- Connects a mower's floating shell to one of four ball studs: pressed on at assembly, pulled off by hand for repair.
- Datum: the ball's centre. The ball is 11 mm across. Its neck leaves it 4.5 mm below the centre, 6.4 mm across, and widens to 7.4 mm, or 8.4 mm over its fins, 7.5 mm below.
- The stud tilts up to 12 degrees to any side in a collision, and should not pry at the joint.
- Shell: a floor 2.5 mm thick with a 22 mm hole, its top 6.5 mm below the datum, at the bottom of a well 29 mm across. About 9 mm are free above the datum.
- Carries a quarter of the shell, about 7 N, and holds about 20 N when someone lifts the mower by its shell.
- Outdoors all year, with constant small shaking.
- 120,000 a year.

Snap, tilt and damping all ask for something soft, and the weather for EPDM. One pressed rubber piece does it without a separate clip.

The seat is a sphere of the ball's own 11 mm. Its mouth is 8.2 mm, so the rubber must stretch by a third to let the ball through. Whether that holds 20 N and still comes off by hand is to be tested.

Below the mouth the opening flares, which leads the ball in and makes room for the neck. At a tilt of 12 degrees the neck moves sideways and its near side rises, which uses up all the room: the neck presses about 0.05 mm into the mouth's lower edge, and the fins' corners up to 0.06 mm into the flare. The rubber gives that much without prying, as the mouth must open by 1.4 mm all round before the ball comes out. Nothing is left for a greater tilt.

A groove 2.5 mm wide, 22 mm across at its bottom, takes the shell's floor. The lip below is 30 mm across and bears the shell; the upper one is 28 mm, to fit the well, and holds when the shell is lifted. The top ends 6.9 mm above the ball's centre.

The model, in CadQuery:

```python
"""Socket. Origin: the ball's centre."""

import math
import cadquery as cq

BALL_D = 11
SOCKET_D, SOCKET_NECK, SOCKET_MOUTH, SOCKET_GROOVE = 30, 22, 8.2, (-9, -6.5)

(low, high), r, neck = SOCKET_GROOVE, BALL_D / 2, SOCKET_NECK / 2

# The rounded shoulder: the turn from the leaning side to the flat top, and the arc's reach from the corner
shoulder, top = r + 2.5, r + 1.4
turn = math.atan2(top - (high + 4), r + 3 - shoulder)
reach = r * math.tan(turn / 2)

socket = (
    cq.Workplane("XZ")
    .moveTo(0, 0)
    .lineTo(SOCKET_MOUTH / 2, 0)
    .lineTo(SOCKET_MOUTH / 2, -4)
    .lineTo(r + 1.2, -8)
    .lineTo(12, low - 3)
    .lineTo(SOCKET_D / 2, low - 3)
    .lineTo(SOCKET_D / 2, low)
    .lineTo(neck, low)
    .lineTo(neck, high)
    .lineTo(SOCKET_D / 2 - 1, high)
    .lineTo(SOCKET_D / 2 - 2, high + 3)
    .lineTo(r + 3, high + 4)
    .lineTo(shoulder + reach * math.cos(turn), top - reach * math.sin(turn))
    .tangentArcPoint((shoulder - reach, top), relative=False)
    .lineTo(0, top)
    .close()
    .revolve(360, (0, 0), (0, 1))
    .cut(cq.Workplane("XY").sphere(r))
)

result = socket
```
